Design the lower half of the closed front of a grill cart. It also keeps the two front legs from leaning sideways. Heights count from its bottom edge, x from the middle.

- The legs offer flat faces at x ±311, which run 26 mm back from the front plane. They hold M6 nuts 16 mm behind the front, at heights of 92 and 266 mm.
- It stands on the cart's flat base.
- A second panel of the same width stands on it at a height of 306 mm, joined by M6 screws at x ±200, 16 mm behind the front.
- Someone leaning on the grill puts 50 N of sideways shear into the front.
- Only hand tools are used, from behind.
- It stands outdoors.

Shear is no problem for a flat sheet: 50 N over 622 × 0.8 mm is 0.1 N/mm². What matters is that the sheet stays flat and its edges reach the screws. So the panel is a shallow pan, 622 × 306 mm, with all four edges turned back 26 mm.

The side edges lie flat on the legs and have 6.6 mm holes for the M6 screws. The top edge carries the seam to the next panel, and the bottom edge, which has the same two holes, rests on the base. All screws sit behind the front, which stays plain.

It is pierced and blanked from 0.8 mm DC01 steel in one die, folded and powder coated. The edges stop 1.6 mm short of each corner, so that they fold without touching.

The model, in CadQuery:

```python
"""Lower panel."""

import cadquery as cq

HALF_W = 338
T = 0.8
M6_HOLE = 6.6
LEG_W = 27
LIP = 26
LIP_HOLE, PANEL_H, PANEL_HOLES, SEAM_X = 16, 306, (92, 266), 200  # screw places
LIP_X = HALF_W - LEG_W
BOTH = (1, -1)


def strip(plane, width, span, t=T):
    """Folded sheet, centred on plane, with bends of one thickness inside; the lips stand span apart over the outside."""
    h = span / 2
    return (
        cq.Workplane(plane, origin=(0, 0, PANEL_H / 2))
        .moveTo(-h, LIP)
        .lineTo(-h, 2 * t)
        .tangentArcPoint((2 * t, -2 * t))
        .lineTo(h - 2 * t, 0)
        .tangentArcPoint((2 * t, 2 * t))
        .lineTo(h, LIP)
        .lineTo(h - t, LIP)
        .lineTo(h - t, 2 * t)
        .tangentArcPoint((-t, -t))
        .lineTo(-h + 2 * t, t)
        .tangentArcPoint((-t, t))
        .lineTo(-h + t, LIP)
        .close()
        .extrude(width / 2, both=True)
    )


def holes(plane, d, spots, depth=2 * HALF_W):
    """Cutters for round holes, square to plane."""
    return cq.Workplane(plane).pushPoints(spots).circle(d / 2).extrude(depth / 2, both=True)


panel = (
    strip("XY", PANEL_H - 4 * T, 2 * LIP_X)
    .union(strip("ZY", 2 * LIP_X - 4 * T, PANEL_H))
    .cut(holes("YZ", M6_HOLE, [(LIP_HOLE, z) for z in PANEL_HOLES]))
    .cut(holes("XY", M6_HOLE, [(s * SEAM_X, LIP_HOLE) for s in BOTH]))
)

result = panel
```
